- This pad joins a wheel gearbox to the suspension arm above it.
- Datum: the centre of the gearbox's top face; x outward, y along travel.
- Gearbox: top face 90 x 90. M8 threads, 15 deep, at x = ±32 and y = ±14 and ±34. Holes for 6 mm dowels at (±32, 0).
- Arm: a 20 thick steel plate on edge, centred on x = 0. Its lower edge is welded to the pad as far as y = 40.
- The arm swings on a pivot along x, 160 behind the datum. The gearbox must sit parallel to that pivot, since this sets the wheel's toe and camber.
- The wheel pushes up with at most 2.55 kN, at x = 70.
- The gearbox is screwed on from above, beside the arm.
- Needed: 600 a year.

The wheel stands outside the gearbox, so its push tips the box about the pad's outer edge. That edge bears 2.55 x (70 + 32) / (45 + 32) = 3.4 kN, 35 mm from the arm's face. The weld to the arm is 87 mm long, from y = -47 to 40. On a section 87 x 8 mm this gives 127 MPa, which S355 carries.

The blank is laser-cut with extra thickness and welded to the arm. The weld distorts it, so the underside is faced afterwards, parallel to the pivot, down to 8 mm. The dowel holes are then reamed to 5.98 from the same pivot. The dowels fix the gearbox's direction, and the eight 9 mm screw holes have play.

The screw rows at ±32 leave 15.5 mm between a cap head and the arm, enough for the weld and a key. The outline is 90 x 94 with 5 mm corners.

The part in FreeCAD (millimetres):

```python
"""Gearbox pad."""

import FreeCAD as App
import Part
from FreeCAD import Vector

GEARBOX = 90
GEARBOX_SCREWS = [(x, y) for x in (-32, 32) for y in (-34, -14, 14, 34)]
GEARBOX_DOWELS = [(-32, 0), (32, 0)]
MOUNT_T = 8  # the pad's thickness once faced
METRIC = {3: (0.5, 3.4, 2.5, 5.5), 4: (0.7, 4.5, 3, 7), 5: (0.8, 5.5, 4, 8.5), 6: (1, 6.6, 5, 10), 8: (1.25, 9, 6, 13), 10: (1.5, 11, 8, 16)}
CLEAR = {d: row[1] for d, row in METRIC.items()}
DOWEL_HOLE = 5.98


def holes(spots, diameter):
    """Round holes through the pad."""
    return [Part.makeCylinder(diameter / 2, MOUNT_T + 2, Vector(x, y, -1)) for x, y in spots]


pad = Part.makeBox(GEARBOX, GEARBOX + 4, MOUNT_T, Vector(-GEARBOX / 2, -(GEARBOX + 4) / 2, 0))
corners = [
    e for e in pad.Edges
    if abs(e.BoundBox.ZLength - MOUNT_T) < 0.01 and e.BoundBox.XLength < 0.01 and e.BoundBox.YLength < 0.01
]
pad = pad.makeFillet(5, corners)
pad = pad.cut(holes(GEARBOX_SCREWS, CLEAR[8]) + holes(GEARBOX_DOWELS, DOWEL_HOLE))

result = pad
Part.show(result)
```
